This rod links a foot pedal to the latch that locks a mixer drum's tilt. Heights are from the ground, with the pedal at rest.

The latch's lower end is at 830 mm, tapped M8, 16 mm deep. Straight below it, a clevis on the pedal has its upper end at 176.5 mm, also tapped M8 and 16 mm deep. Both ends move down together by 14.6 mm, and a spring at the latch lifts everything back.

Normal pull is up to 130 N. If the latch jams and someone stands on the pedal, it reaches 2,260 N. The fitter must be able to set the length and lock it with a nut at each end. It hangs in the open, in rain and splashed cement. We need 3,000 a year.

The two ends lie on one vertical line, and both the pedal and the spring pull on the rod. It therefore works in tension only and can be a plain straight bar with no guide.

Both neighbours are tapped M8, so I use 8 mm S235 bar, cut to length, threaded at both ends and zinc plated. With a jammed latch the thread's core of 33 mm² sees 2,260/33 = 69 MPa.

The gap between the tapped ends is 653.5 mm. With 12 mm screwed into each, the rod is 677.5 mm long. Each thread is 30 mm long: 12 mm in the neighbour, about 7 mm under the lock nut and 11 mm spare for setting the length.

The model, in OpenSCAD:

```openscad
// Pedal rod. From the clevis up to the latch; M8 at both ends.
// z = 0 is the rod's lower end, 164.5 mm above the ground.

$fn = 96;

post_y = 430;
trunnion_y = 357;
block_l = 44;
journal_at = post_y - block_l / 2 - 1 - trunnion_y;
journal_end = journal_at + block_l + 2;
flange_t = 20;
disc_y = trunnion_y + journal_end + flange_t;
disc_t = 6;
latch_y = disc_y + disc_t / 2;
latch_z = 830;
pedal_z = 116;
pedal_swing = 18;
pedal_arm = latch_y - post_y;
half_swing = pedal_swing / 2;
lug_rise = 21;
hook_z = pedal_z + lug_rise / cos(half_swing) + pedal_arm * tan(half_swing);
clevis_l = 32;
rod_d = 8;
rod_screwed = 12;
rod_z = hook_z + clevis_l - rod_screwed;
rod_l = latch_z + rod_screwed - rod_z;

cylinder(d = rod_d, h = rod_l);
```
